A round work lamp sits on the sloping top of a mower's nose and must be aimed up or down by hand. This part holds it.

Sizes run up the slope from the lower end of the flat top, which is 50 mm long.

- The nose is 2 mm sheet with 5.5 mm holes at 11 and 41 mm. It can be reached from below.
- The lamp has a lug 16 mm wide with a 5.5 mm cross hole. The lug's end is rounded to 6.5 mm about that hole.
- The cross hole's axis lies at 41 mm, 9.5 mm above the nose.
- The lamp weighs 0.15 kg. Its lens is 36 mm ahead of the axis and 33 mm above it.
- Shaking to 10 g; rain and wet grass.
- Two per machine, 2,400 a year.

The lug needs an ear on each side, so the bracket is a small U, laser-cut from 1.5 mm DC01, folded and zinc plated. Inside it is 16.3 ± 0.2 mm wide, and one M5 bolt through both ears squeezes the lug to hold the aim. A width of 16 mm would leave the lug no play, and a fold slightly too narrow would jam on it. At 16.3 mm the narrowest fold still leaves 0.1 mm, and the bolt draws the ears in. The ears are 18 mm wide and end 6 mm above the bolt's axis.

The shake load is small: 0.15 × 98 = 15 N at about 49 mm is 0.7 N·m. Fixings 30 mm apart see some 24 N. Sideways it is more: the lens stands some 50 mm off the sloping nose, and the foot bears only 13.3 mm wide. 15 N × 50 mm over 6.65 mm pulls on the two fixings with some 113 N together, which is still little for M5.

The rear fixing is the awkward one. The lug's end turns 3 mm above the nose, and the foot takes half of that, so no screw head fits under it. A 5 mm hole takes a stud pressed flush into the foot, with its nut below the nose.

In front, the foot runs on without ears to a plain 5.5 mm screw hole. It is 48 mm long and stays on the flat.

The part in OpenSCAD (millimetres):

```openscad
// Lamp bracket. It is drawn on its side: x points down, with the nose's top at x = 15.5, and y runs up the slope from the lower end of the flat top.

$fn = 96;
eps = 0.01;

CLEAR_5 = 5.5;  // ISO 273 clearance hole
LAMP_LUG = 16;
LUG_PLAY = 0.3;  // the fold may be 0.2 off either way; the bolt draws the ears in
BRACKET_T = 1.5;
BRACKET_L = 46;
BRACKET_EAR = 18;
LAMP_SCREW = 11;  // along the nose's top
LAMP_PIVOT = 41;
LAMP_PIVOT_H = 9.5;  // above the nose's top
STUD = 5;

leg = LAMP_PIVOT_H + 3;
bend_r = BRACKET_T;  // inside the bends
outer_r = bend_r + BRACKET_T;
height = leg + outer_r;
width = LAMP_LUG + LUG_PLAY + 2 * BRACKET_T;
middle = width / 2 + eps;  // the halves overlap here
a = LAMP_PIVOT - BRACKET_EAR / 2;
b = LAMP_PIVOT + BRACKET_EAR / 2;


function polar(r, angle, centre) = centre + r * [cos(angle), sin(angle)];

function arc(r, from, to, centre) =
    let (n = $fn / 4)
    [for (i = [0:n]) polar(r, from + (to - from) * i / n, centre)];


// Half the section of the bent sheet, with z drawn as y.
module section() {
    polygon(concat(
        [[-eps, 0]],
        arc(outer_r, -90, 0, [leg, outer_r]),
        [[height, middle], [height - BRACKET_T, middle]],
        arc(bend_r, 0, -90, [leg, outer_r]),
        [[-eps, BRACKET_T]]
    ));
}


// An ear with its tip at x = 0; y runs along the nose's top.
module ear_outline(r = 5) {
    polygon(concat(
        arc(r, 180, 270, [r, a + r]),
        [[height + 1, a], [height + 1, b]],
        arc(r, 90, 180, [r, b - r])
    ));
}


// Half the foot, with y drawn as x and z as y.
module foot_outline(r = 4) {
    end = b - BRACKET_L - 2;
    polygon(concat(
        arc(r, 180, 270, [end + r, outer_r + r]),
        [[b, outer_r], [b, middle], [end, middle]]
    ));
}


// One ear with its bend, and half the foot.
module half() {
    intersection() {
        translate([0, b + 1, 0])
            rotate([90, 0, 0])
                linear_extrude(BRACKET_EAR + 2) section();
        translate([0, 0, -1])
            linear_extrude(middle + 2) ear_outline();
    }
    translate([height - BRACKET_T, 0, 0])
        rotate([90, 0, 90])
            linear_extrude(BRACKET_T) foot_outline();
}


module foot_hole(d, y) {
    translate([height - BRACKET_T - eps, y, width / 2])
        rotate([0, 90, 0])
            cylinder(d = d, h = BRACKET_T + 2 * eps);
}


difference() {
    union() {
        half();
        translate([0, 0, width])
            mirror([0, 0, 1]) half();
    }
    translate([height - LAMP_PIVOT_H, LAMP_PIVOT, -eps])
        cylinder(d = CLEAR_5, h = width + 2 * eps);
    foot_hole(CLEAR_5, LAMP_SCREW);
    foot_hole(STUD, LAMP_PIVOT);  // for a self-clinching M5 stud
}
```
